Keep the slurry that the right wheel throws up off a floor grinder's body. Seen from the axle's centre, the wheel is 260 mm in diameter and stands 30 mm out from a flat steel side plate, which has a 300 mm round cut-out for it. The plate offers three M5 threads at 216 mm radius, 65, 110 and 155 degrees up from the rear. Another cover begins 205 mm ahead of the axle. For tool changes the machine tips back 75 degrees on its wheels, and nothing may touch the floor then. 300 a year, painted, and exposed to knocks.

I form it from ABS sheet with a 2.5 mm wall, since a shallow dish needs only a simple vacuum-forming tool. It is then routed, drilled and painted.

A flat flange lies on the plate out to 224 mm radius and takes the three screws. Inside the flange the wall slopes outward to a ring face 28 mm off the plate, nearly level with the tyre's outer side. The slope lets the part off the tool. The inner edge follows the plate's cut-out at 150 mm radius, 20 mm clear of the tyre.

The front edge is cut straight, 198 mm ahead of the axle, and leaves 7 mm to the next cover. A front screw at 155 degrees has its centre 195.8 mm ahead of the axle, so its 5.5 mm hole would break out through this edge by 0.5 mm and hold poorly. I therefore drill the front hole at 150 degrees, which leaves 5 mm of wall between the hole and the round outer edge, as at the other two, and 8 mm to the straight edge. I ask the plate's designer to move the front M5 thread from 155 to 150 degrees as well, 19 mm along the same radius. The same plate serves on the left, so the left fender's hole must move with it. The tail is the critical end: carried round to axle height, it would strike the floor when the machine is tipped. It curves in and stops 27 degrees above the axle, which leaves about 10 mm where the curve comes nearest to the floor.

The part in build123d (millimetres):

```python
"""Right fender."""

import math
from collections import namedtuple
from build123d import *

CUT = Mode.SUBTRACT
X, Y, Z = Vector(1, 0, 0), Vector(0, 1, 0), Vector(0, 0, 1)
PITCH = {3: 0.5, 4: 0.7, 5: 0.8, 6: 1, 8: 1.25, 10: 1.5, 12: 1.75}
Bore = namedtuple("Bore", "kind d at along depth pitch")  # kind: drill, tap (both through), ream, blind (tapped) or flat (a flat floor)


def sin(angle):
    return math.sin(math.radians(angle))


def cos(angle):
    return math.cos(math.radians(angle))


def polar(radius, angle, x=0, y=0):
    return (x + radius * cos(angle), y + radius * sin(angle))


def bores(kind, d, points, depth, along=-Z, pitch=None):
    return [Bore(kind, d, Vector(p), Vector(along).normalized(), depth, pitch or PITCH.get(d)) for p in points]


def facing(point, way, x=None):
    """The place of a part whose z points along way."""
    way = Vector(way).normalized()
    return Location(Plane(origin=point, z_dir=way, x_dir=x or (Y if abs(way.X) > 0.9 else (X - way * way.X))))


PLATE_X, PLATE_T = 254, 8
PLATE_OUT = PLATE_X + PLATE_T
WHEEL_R = 130
AXLE_Y = 432
ARCH_R = 150
FENDER_BOLTS = [polar(216, a, AXLE_Y, WHEEL_R) for a in (65, 110, 150)]  # at 155 the front hole would break out through the straight edge
FENDER_X, FENDER_WALL, FENDER_R = 290, 2.5, 224


def outline(points, plane=Plane.XY):
    """A face inside these corners; a third number rounds its corner."""
    face = Face(Wire.make_polygon([p[:2] for p in points]))
    for x, y, radius in (p for p in points if len(p) > 2):
        face = face.fillet_2d(radius, [face.vertices().sort_by_distance((x, y, 0))[0]])
    return plane * face


def spun(points, mode=Mode.ADD):
    revolve(outline(points, Plane.XZ), Axis.Z, mode=mode)


def drill(holes):
    """Threads stand at their major diameter; a blind one runs on three pitches at the tap drill's size, to its point."""
    tools = []
    for h in holes:
        r, core = h.d / 2, (h.d - (h.pitch or 0)) / 2
        if h.kind == "blind":
            shape = [(0, -1), (r, -1), (r, h.depth), (core, h.depth), (core, h.depth + 3 * h.pitch), (0, h.depth + 3 * h.pitch + core / math.tan(math.radians(70)))]
            tools.append(facing(h.at, h.along) * Solid.revolve(outline(shape, Plane.XZ), 360, Axis.Z))
        else:
            tools.append(Solid.make_cylinder(r, h.depth + 0.5 + 0.5 * (h.kind != "flat"), Plane(origin=h.at - h.along * 0.5, z_dir=h.along)))
    add(tools, mode=CUT)


def fender_section(wall):
    """Half the fender's dome: lip, flare and flange, less wall."""
    rise, flare = FENDER_X - PLATE_OUT - wall, math.degrees(math.atan2(FENDER_X - PLATE_OUT - FENDER_WALL, 46))
    shift = wall * math.tan(math.radians(flare / 2))
    return [(0, -20), (260, -20), (260, FENDER_WALL - wall), (206 - shift, FENDER_WALL - wall, 5 + wall), (160 - shift, rise, 14 - wall), (0, rise)]


def fender_edge(side):
    with BuildSketch(Plane.XY.offset(-1)) as edge:
        with BuildLine():
            ThreePointArc(polar(ARCH_R, 28), polar(ARCH_R, 100), polar(ARCH_R, 182))
            Polyline(polar(ARCH_R, 182), (-198, -5), (-198, math.sqrt(FENDER_R ** 2 - 198 ** 2)))
            ThreePointArc((-198, math.sqrt(FENDER_R ** 2 - 198 ** 2)), polar(FENDER_R, 100), polar(FENDER_R, 58))
            ThreePointArc(polar(FENDER_R, 58), polar(200, 41), polar(ARCH_R + 8, 27))  # its tail clears the floor when the machine lies on its back
            Line(polar(ARCH_R + 8, 27), polar(ARCH_R, 28))
        make_face()
    return edge.face() if side > 0 else edge.face().mirror(Plane.YZ)


def fender_holes(side):
    return bores("drill", 5.5, [(side * (y - AXLE_Y), z - WHEEL_R, FENDER_WALL) for y, z in FENDER_BOLTS], FENDER_WALL)


side = -1

with BuildPart() as part:
    spun(fender_section(0))
    spun(fender_section(FENDER_WALL), CUT)
    extrude(fender_edge(side), 40, dir=Z, mode=Mode.INTERSECT)
    drill(fender_holes(side))

result = part.part
```
